- Carries torque from a gear's output ring to the next link of a robot arm: 204 N m peak, with up to 206 N m of tilt.
- Datum: the gear's output face; distances run toward the link.
- Gear: a Ø28 centring bore 3.5 deep, eight M6 threads 10.5 deep on Ø46, a Ø5.1 pin hole on Ø68 midway between two threads, and an O-ring of 30 mm inside diameter in its face.
- Link: a flat Ø92 face at 5.4, with a Ø60 socket 4.9 deep and a pin hole in line with the gear's.
- A clamp grips both rims: 15° flanks, 1.5 mm rim thickness, Ø87.3 clamp bore, 37 kN.
- A Ø17.99 cable tube stands fixed in the centre, its end at 7. A liner below it has a Ø13.94 sleeve and a Ø15.5 collar, 0.95 thick.
- 900 a year.

Only 10 mm of length is available, and the screws decide how to use it. Eight M6 at about 9 kN hold 8 × 9 × 0.15 × 23 = 248 N m by friction, above the 204 peak. Their heads are sunk 6.2 mm, which leaves 3.8 mm beneath them. Pressure there is 9,000 / 44 ≈ 200 MPa, too near the yield of 6061, so the flange is C45 steel.

It is turned from bar, then drilled and reamed. A Ø27.96 boss centres it in the gear. On the link side only 2 mm of the hub fits closely, at Ø59.96; the nose in front is 1 mm smaller, so the joint can't wedge while it is being put together.

The rim has the clamp's 15° flank and a Ø86.5 neck, clear of the clamp's bore. The tube's seat is Ø17.96, a 0.03 mm press fit. Below it a small recess traps the liner's collar. One pin, pressed through on Ø68, sets the angle on both sides.

The model, in build123d:

```python
"""Large output flange. The gear's output face is at z = -59, and the link lies toward -z."""

import math
from types import SimpleNamespace as Sizes
from build123d import *

CLEAR = {2: 2.4, 2.5: 2.9, 3: 3.4, 4: 4.5, 5: 5.5, 6: 6.6, 8: 9}
COUNTERBORE = {3: 6, 5: 9, 6: 10.5}
SLIP = 0.04  # off the shaft of a pilot
PRESS = 0.02  # a dowel's hole is this much under where it is pressed, and over where it slips
FINE = 0.01  # play of a ground pilot, and of a bearing ring that slides
TIGHT = 0.03  # interference of a pressed seat
LEAD = 0.5  # lead-in chamfer
PILOT_HEIGHT = 3
LARGE = Sizes(
    name="Large", axes=(1, 2, 3),
    # outside
    barrel=118, port=114, blend=5, out=71, end=59.5, face=69.5, top=82, rim=45.8, slant=15.5, ring=116,
    wave=[(52, -56), (43, -41), (20, -28), (-16, -39), (-54, -56)], recess=1.2,
    cap_wall=2.5, cap_edge=6, cap_draft=2.5, bead=2.5, crease=40, facet=10, cap_circle=99, cap_screws=(45, 135, 225, 315), cap_screw=25, cap_pocket=1,
    # housing and port
    room=109, mouth=111, web=12, port_room=105, port_flange=10, pilot=64, port_circle=74, port_m=5, port_screw=12, grip=3.6, dowel=5,
    # coupling ring, output flange and the clamp that joins them
    lip_bore=52, hub=60, vee=92, neck=86.5, lip=1.5, clamp=112, clamp_m=4, clamp_screw=20, clamp_arm=50, clamp_seat=11, clamp_pocket=7.2,
    out_m=6, out_circle=46, out_screw=12, key_circle=68, boss=28, key=12,
    # gear unit, size 25
    gear_face=-59, gear_length=46, gear=110, nose=94, nose_length=5.5, bearing_width=18, race=76, case=87.5, cup=62, cup_boss=40, cup_seat=12, teeth=10,
    gear_circle=102, gear_m=4, gear_screws=12, gear_screw=25, gear_pin=(4, 16), o_ring=(72, 2), out_o_ring=(30, 1.5),
    # motor shaft, bearings and seals
    shaft_bore=19.5, wave_m=3, wave_circle=29.5, wave_screw=16, shoulder=38, rotor_seat=28, tail=24, flats=22.5,
    front=(35, 47, 7), rear=(25, 37, 7), seal=42, tube_seal=24, front_lip=1, flange=87,
    # motor, carrier and brake
    stator=85, stator_bore=56, stack=24, end_turn=4, overhang=3, carrier=93, carrier_flange=5, rear_wall=10,
    brake=84, brake_height=14, brake_circle=76, brake_m=4, brake_screw=35, brake_sink=0, lead_radius=37.5, lead_hole=7, lead_length=15,
    # centre tube, encoders and board
    tube=18, tube_bore=14, tail_bearing=(17, 23, 4), magnet=32, cavity=66, lug_fillet=6.5, board=88, board_hole=24, post_circle=76, post_m=3, bridge_y=-20,
    bus_wire=3.2, phase_wire=2, lead_lane=50.5, lay=8,
    # connectors: direction, radius of the mouth, width, depth, height
    sockets={"port": (0, 41, 18, 12, 6), "tube": (180, -20, 18, 12, 6), "motor": (270, 43, 13, 12, 6), "brake": (90, 44.5, 6, 6, 4),
             "output encoder": (150, 44.5, 8, 6, 3), "motor encoder": (210, 44.5, 8, 6, 3)},
    pole=Sizes(y=5.8, hole=2.8, plug=4.8), phase_pins=((-3.5, 1.8), (0, 1.8), (3.5, 1.8)),  # place across and hole
    rated=140, peak=204, speed=150)
SMALL = Sizes(
    name="Small", axes=(4, 5, 6),
    # outside
    barrel=77, port=74, blend=4, out=53, end=43, face=49.5, top=60, rim=31.3, slant=16, ring=75,
    wave=[(35, -41), (29, -30), (13, -23), (-12, -31), (-36, -41)], recess=1,
    cap_wall=2, cap_edge=2.5, cap_draft=1, bead=2.2, crease=28, facet=15, cap_circle=64, cap_screws=(60, 180, 300), cap_screw=20, cap_pocket=2.5,
    # housing and port
    room=70, mouth=71, web=8.5, port_room=67, port_flange=7, pilot=39, port_circle=45, port_m=3, port_screw=10, grip=4, dowel=3,
    # coupling ring, output flange and the clamp that joins them
    lip_bore=32, hub=37, vee=57, neck=53, lip=1.3, clamp=71, clamp_m=3, clamp_screw=12, clamp_arm=31.8, clamp_seat=6.5, clamp_pocket=5.7,
    out_m=3, out_circle=28, out_screw=12, key_circle=42, boss=18, key=10,
    # gear unit, size 14
    gear_face=-42.5, gear_length=34, gear=70, nose=57, nose_length=4, bearing_width=12.5, race=47, case=52.5, cup=37, cup_boss=24, cup_seat=9, teeth=6,
    gear_circle=64, gear_m=3, gear_screws=8, gear_screw=16, gear_pin=(3, 12), o_ring=(44, 1.5), out_o_ring=(20, 1),
    # motor shaft, bearings and seals
    shaft_bore=13, wave_m=2, wave_circle=20.5, wave_screw=10, shoulder=27, rotor_seat=19, tail=16.5, flats=15.5,
    front=(25, 32, 4), rear=(17, 23, 4), seal=32, tube_seal=16, front_lip=0.8, flange=52,
    # motor, carrier and brake
    stator=50, stator_bore=30, stack=12, end_turn=2.5, overhang=0, carrier=57, carrier_flange=3.5, rear_wall=6,
    brake=53, brake_height=10, brake_circle=46, brake_m=3, brake_screw=25, brake_sink=2, lead_radius=21, lead_hole=5, lead_length=10,
    # centre tube, encoders and board
    tube=12, tube_bore=9, tail_bearing=(12, 18, 4), magnet=21, cavity=39, lug_fillet=5.5, board=56, board_hole=13, post_circle=48, post_m=2.5, bridge_y=-13,
    bus_wire=2, phase_wire=1.2, lead_lane=32, lay=5.5,
    # connectors: direction, radius of the mouth, width, depth, height
    sockets={"port": (0, 25.5, 14, 8, 4), "tube": (180, -13, 14, 8, 4), "motor": (270, 27.5, 9, 8, 4), "brake": (90, 28, 6, 6, 4),
             "output encoder": (150, 28, 8, 6, 3), "motor encoder": (210, 28, 8, 6, 3)},
    pole=Sizes(y=4.8, hole=2, plug=3.2), phase_pins=((-2.5, 1.1), (0, 1.1), (2.5, 1.1)),  # place across and hole
    rated=14, peak=36, speed=180)
COLLAR_FACE = Sizes(pilot=LARGE.pilot, port_circle=99, port_m=5, port_screw=16, grip=6.5, dowel=5)
RIM_HEIGHT = 2  # the bright edge of a coupling ring
CAVITY_HEIGHT, FLOOR = 6.5, 5  # of the encoder bracket
HEAD = Sizes(depth=6.5, width=16, height=3, holes=11, gap=0.5)  # encoder read head
POST = 7
SIGNAL = Sizes(pins=4, pitch=1.25, hole=0.6, plug=5.8, wire=2)  # the middle plug of a bus connector
VEE = 15  # flank angle of the clamped flanges
CLAMP_PLAY = (0.2, 0.5)
HUB_LAND = 2  # the pilot is this short, behind a thinner nose, so that it can't wedge
GEAR_RECESS = 2.5
SHAFT_SEAL_WIDTH = 4
OUT_SCREWS = [angle + 22.5 for angle in range(0, 360, 45)]
KEY = 225
for j in (LARGE, SMALL):  # heights along a joint's axis, from the output to the cap
    j.flange_z = -j.out + RIM_HEIGHT
    j.clamp_height = -j.end - j.flange_z - sum(CLAMP_PLAY)
    j.seam_z = j.flange_z + CLAMP_PLAY[0] + j.clamp_height / 2
    j.gear_screw_z = j.gear_face + 1.5 + j.nose_length
    j.carrier_z = j.gear_face + j.bearing_width
    j.web_z = j.carrier_z + j.carrier_flange
    j.gear_back = j.gear_face + j.gear_length
    j.shaft_z = j.gear_back - GEAR_RECESS
    j.seal_z = j.shaft_z + 0.5
    j.front_z = j.seal_z + SHAFT_SEAL_WIDTH + j.front_lip
    j.front_top = j.front_z + j.front[2]
    j.flange_top = j.front_top - j.overhang
    j.stack_z = j.flange_top + 0.5 + j.end_turn
    j.wall_z = j.stack_z + j.stack + j.end_turn + 0.5
    j.brake_z = j.wall_z + j.rear_wall
    j.bracket_z = j.brake_z + j.brake_height
    j.floor_z = j.bracket_z + CAVITY_HEIGHT
    j.floor_top = j.floor_z + FLOOR
    j.magnet_z = j.floor_top + 0.4
    j.motor_magnet_z = j.bracket_z + 0.7
    j.tube_z = j.flange_z + 3
    j.board_z = j.floor_top + POST
    j.head_radius = j.magnet / 2 + HEAD.gap + HEAD.depth / 2
    j.magnet_seat = j.tail_bearing[0] - 0.5
    j.motor_magnet_seat = j.tail - 0.5
    j.wave_z = j.shaft_z - j.teeth
    j.bundle = 2 * j.pole.y + j.bus_wire
    j.signal_pins = [((k - (SIGNAL.pins - 1) / 2) * SIGNAL.pitch, SIGNAL.hole) for k in range(SIGNAL.pins)]
    j.bus_pins = [(-j.pole.y, j.pole.hole), *j.signal_pins, (j.pole.y, j.pole.hole)]
    j.bus_plugs = [(-j.pole.y, j.pole.plug), (0, SIGNAL.plug), (j.pole.y, j.pole.plug)]
    j.port_faces = (j, COLLAR_FACE) if j is LARGE else (j,)
    j.gear_angles = [360 / j.gear_screws * (k + 0.5) for k in range(j.gear_screws)]
DOWN = (Align.CENTER, Align.CENTER, Align.MAX)
FLIP = Rot(180, 0, 0)


def polar(radius, angle):
    return radius * math.cos(math.radians(angle)), radius * math.sin(math.radians(angle))


def circle_of(diameter, angles, z=0):
    return [Pos(*polar(diameter / 2, angle), z) for angle in angles]


def flipped(places):
    return [place * FLIP for place in places]


def chamfered(corners):
    """(radius, z) points from (diameter, z) corners; a third number chamfers its corner."""
    points, flat = [], [(c[0] / 2, c[1]) for c in corners]
    for k, (corner, here) in enumerate(zip(corners, flat)):
        if len(corner) == 2:
            points.append(here)
            continue
        for other in (flat[k - 1], flat[(k + 1) % len(flat)]):
            share = corner[2] / math.dist(here, other)
            points.append(tuple(a + (b - a) * share for a, b in zip(here, other)))
    return points


def half_section(corners):
    with BuildSketch(Plane.XZ) as section:
        with BuildLine():
            Polyline(chamfered(corners), close=True)
        make_face()
    return section.sketch


def bore(places, diameter, depth):
    """Flat-bottomed holes, down from each place."""
    with Locations(*places):
        Cylinder(diameter / 2, depth, align=DOWN, mode=Mode.SUBTRACT)


def flank(j, diameter):
    """How thick a clamped flange is at that diameter."""
    return j.lip + (j.vee - diameter) / 2 * math.tan(math.radians(VEE))


def bush_collar(j):
    return j.tube_bore + 1.5


def output_flange_section(j):
    back, land, seat = j.gear_face + PILOT_HEIGHT, j.seam_z - HUB_LAND, j.tube - FINE - TIGHT
    return [(j.tube_bore, j.flange_z, 0.3), (j.hub - 1, j.flange_z, LEAD), (j.hub - 1, land - 0.5), (j.hub - SLIP, land), (j.hub - SLIP, j.seam_z), (j.vee, j.seam_z, 0.2),
            (j.vee, j.seam_z + j.lip), (j.neck, j.seam_z + flank(j, j.neck)), (j.neck, j.gear_face, LEAD), (j.boss - SLIP, j.gear_face), (j.boss - SLIP, back, LEAD),
            (seat, back, LEAD), (seat, j.tube_z), (bush_collar(j) + 0.1, j.tube_z), (bush_collar(j) + 0.1, j.tube_z - 1), (j.tube_bore, j.tube_z - 1)]


LARGE.bought = Sizes(
    gear="strain wave reducer size 25, 100:1, hollow long-cup type, 140 N m average, 204 N m peak, with sealed crossed roller bearing for 250 N m of tilt",
    gear_grams=(520, 380, 390, 70, 140), motor="frameless servo motor 85 x 32, 48 V 520 W 12 A, 2 N m, 4 N m peak", motor_grams=(560, 235),
    brake="spring-applied hollow disc brake 84 x 14 with hand release, 48 V 9 W, 2.5 N m", brake_grams=(380, 50),
    front="ball bearing 6807-2Z C3 35 x 47 x 7", rear="BEARING 6805", tail="ball bearing 6703-2Z 17 x 23 x 4",
    bus="keyed board connector with three plugs: 2 x 1 pole 60 A, 4 poles 2 A", phases="keyed board connector 3-pin with crimp plug, 30 A")
SMALL.bought = Sizes(
    gear="strain wave reducer size 14, 100:1, hollow long-cup type, 14 N m average, 36 N m peak, with sealed crossed roller bearing for 75 N m of tilt",
    gear_grams=(160, 110, 85, 20, 40), motor="frameless servo motor 50 x 17, 48 V 125 W 3 A, 0.4 N m, 1 N m peak", motor_grams=(115, 35),
    brake="spring-applied hollow disc brake 53 x 10 with hand release, 48 V 5 W, 0.4 N m", brake_grams=(105, 15),
    front="ball bearing 6705-2Z C3 25 x 32 x 4", rear="ball bearing 6703-2Z 17 x 23 x 4", tail="ball bearing 6701-2Z 12 x 18 x 4",
    bus="keyed board connector with three plugs: 2 x 1 pole 30 A, 4 poles 2 A", phases="keyed board connector 3-pin with crimp plug, 9 A")
j = LARGE

with BuildPart() as piece:
    revolve(half_section(output_flange_section(j)), Axis.Z)
    screws = flipped(circle_of(j.out_circle, OUT_SCREWS, j.flange_z))
    bore(screws, CLEAR[j.out_m], 20)
    bore(screws, COUNTERBORE[j.out_m], j.out_m + 0.2)
    bore(circle_of(j.key_circle, [KEY], j.gear_face), j.dowel - PRESS, j.gear_face - j.seam_z)

result = piece.part
```
